- Keeps a doubled cord in its place where it leaves the first link of a prosthetic finger, and turns with the cord as the finger bends.
- Datum: the axis of the 1 mm steel pin it turns on, halfway between two ears that stand 4.9 mm apart.
- The cord is two soft braided strands of 0.9 mm, side by side within 1 mm of the middle. They pass behind the roller, nearly straight, with up to 100 N of tension. Their channel is open there, back to a motor 2.8 mm behind the axis. The wall that they slide on next has its face 2.3 mm behind the axis, and begins 2.2 mm farther toward the fingertip.
- In front, a folding fingertip passes 3.4 mm from the axis.
- Worn daily under a glove, with some sweat; not greased.
- Four in each hand, 1200 a year.

A small round piece that rubs on a cord and may get damp suits 303 stainless steel, turned from bar and tumbled smooth so that it does not fray the braid.

It is 4.7 mm long, which leaves 0.1 mm to each ear, and has a 1.1 mm bore for the 1 mm pin. Its ends are 3.2 mm across, which leaves 1.8 mm to the path of the fingertip.

The middle is waisted to 2.9 mm over a length of 2.1 mm, with a taper at each side, so both strands settle there and do not climb toward the ears. The waist leaves 1.35 mm to the motor behind, so the braid of 0.9 mm passes without a pinch. Seen along the cord, the waist lies 0.85 mm in front of the wall's face, so it presses the braid back by 0.05 mm at most and keeps it guided. The waist is formed with a narrow blade in the same chucking.

The part in build123d (millimetres):

```python
"""Tendon roller."""

import math
from build123d import *

ROLLER_D = 3.2
ROLLER_L = 4.7


def outline(corners):
    """A sketch through corners (u, v), each rounded if it has a radius."""
    points, edges, joints = [Vector(*c[:2]) for c in corners], [], []
    for k, corner in enumerate(corners):
        p = points[k]
        if len(corner) < 3 or not corner[2]:
            joints.append((p, p))
            continue
        a, b = (points[k - 1] - p).normalized(), (points[(k + 1) % len(points)] - p).normalized()
        half = math.acos(a.dot(b)) / 2
        leg = corner[2] / math.tan(half)
        joints.append((p + a * leg, p + b * leg))
        edges.append(Edge.make_three_point_arc(p + a * leg, p + (a + b).normalized() * corner[2] * (1 / math.sin(half) - 1), p + b * leg))
    edges += [Edge.make_line(joints[k - 1][1], joints[k][0]) for k in range(len(joints)) if (joints[k - 1][1] - joints[k][0]).length > 1e-6]
    face = Face(Wire(edges))
    return face if face.normal_at().Z > 0 else -face


def turn(profile, mode=Mode.ADD, at=Location()):
    """Revolves corners (radius, z) about z of the frame `at`."""
    revolve(at * (Plane.XZ * outline(profile)), Axis(at.position, Plane(at).z_dir), mode=mode)


def roller_profile():
    r, half = ROLLER_D / 2, ROLLER_L / 2
    return [(0.55, -half), (r, -half), (r, 0.5 - half), (r - 0.15, 1.3 - half), (r - 0.15, half - 1.3), (r, half - 0.5), (r, half), (0.55, half)]


with BuildPart() as roller:
    turn(roller_profile())

result = roller.part
```
